A servo motor's rotor is too light for its loads and needs at least 0.00031 kg m² more, added on the shaft behind the stator. There the shaft offers 27 mm between a 24 mm shoulder and the rear bearing: first a 22.04 mm seat 16 mm long, then 21.9 mm up to the bearing. A round-ended key, 6 mm wide and 20 mm long, has its middle 14.5 mm from the shoulder and its top 13.5 mm from the axis. A fixed plastic sleeve of 35.3 mm radius surrounds the space. At peak torque the rotor gains speed at 22,800 rad/s²; top speed is 3,500 rpm. The added mass goes on from the rear and must never work loose. 5,000 a year.

Inertia grows with the fourth power of the diameter, so the disc takes all the width it safely can: 69 mm, which leaves 0.8 mm to the sleeve. In steel and 25 mm long it weighs 0.66 kg and gives 0.66 × (0.0345² + 0.011²) / 2 = 0.00043 kg m². Two millimetres remain to the bearing.

At peak acceleration it needs 0.00043 × 22,800 = 9.8 Nm. The key alone could carry that at about 23 MPa on its flanks, and the 0.04 mm press fit stops it from rocking.

It is turned from C45 bar, with the keyway broached through at 6.05 mm wide. The plain 22 mm bore slides over the shaft's thinner length first and meets the key before the tight seat, so the disc is already lined up when pressing starts. Small chamfers lead the bore on.

The model, in CadQuery:

```python
"""Inertia disc."""

import cadquery as cq

disc_d = 69
disc_l = 25
disc_chamfer = 0.8
disc_lead_in = 0.3
disc_key_w = 6
disc_key_depth = 3.5
hub_key_play = 0.05
keyway_play = 0.2
disc_seat_d = 22
disc_keyway_top = disc_seat_d / 2 - disc_key_depth + disc_key_w + keyway_play

keyway = cq.Workplane("XY").box(
    disc_keyway_top, disc_key_w + hub_key_play, disc_l, centered=(False, True, False)
)

disc = (
    cq.Workplane("XY")
    .circle(disc_d / 2)
    .extrude(disc_l)
    .edges("%CIRCLE")
    .chamfer(disc_chamfer)
    .faces(">Z")
    .workplane()
    .hole(disc_seat_d)
    .edges(cq.selectors.RadiusNthSelector(0))
    .chamfer(disc_lead_in)
    .cut(keyway)
)

result = disc
```
